Four of these boards form the seat of a folding garden bench for two.

- They span 908.8 mm between the inner faces of two seat rails and set that distance.
- Each end enters a round-ended mortise 48 × 12 mm, 18 mm deep, with its long side running front to back. The mortises follow at 77 mm pitch.
- The rails' top edges are 15 mm above the mortise centres; sitters should feel the boards and not the rails' full height.
- A 16 mm washer lies against each rail, centred 36 mm behind and 13 mm below the mortise centre of the second board from the rear. Keep clear of it.
- Load: 500 N spread along each board, or 1,000 N under one foot in mid-span.
- Rainwater must run off. No finish will be renewed.
- 12,000 a year.

One foot in mid-span is the case that counts: 1,000 × 909/4 = 227 N m. A teak board of 60 × 22 mm with rounded corners has a section modulus of about 4,210 mm³, which gives 54 MPa against 90 to 100 at breaking, with about 30 mm of sag. At 18 mm thick, even with square corners, it would reach 70 MPa and sag 49 mm. The spread load gives only 13 MPa.

With the tenon in the middle of the thickness, the top lies 4 mm below the rails' edges. A width of 60 mm leaves 17 mm gaps for water. The 10 mm corner radius is kind to legs and also keeps the board 2 mm clear of the washer, which a square corner would hit.

Teak needs no finish. The section is moulded, sawn to length, and each tenon is routed in one clamping. At 47.9 × 11.9 × 17 mm it leaves room for glue, and its shoulder sets the rail spacing.

The model, in CadQuery:

```python
"""Slat."""

import cadquery as cq

WIDTH = 1000                        # over the legs
BAR_T = 22
WASHER_T = 1.6                      # ISO 7089 M6 and M8
GAP = WASHER_T                      # leg to rail: one washer
LEG_SPAN = WIDTH - 2 * BAR_T
RAIL_SPAN = LEG_SPAN - 2 * (GAP + BAR_T)
TENON_L, GLUE = 17, 0.1             # the room for glue comes off the tenon
SLAT_MORTISE = (48, 12)
SLAT_W = 60
SLAT_T = 22
SLAT_R = 10
span = RAIL_SPAN
width = SLAT_W
thickness = SLAT_T
edge_r = SLAT_R
mortise = SLAT_MORTISE

board = cq.Workplane("XY").box(span, width, thickness).edges("|X").fillet(edge_r)
tenons = (
    cq.Workplane("YZ")
    .slot2D(*(size - GLUE for size in mortise))
    .extrude(span / 2 + TENON_L, both=True)
)

result = board.union(tenons)
```
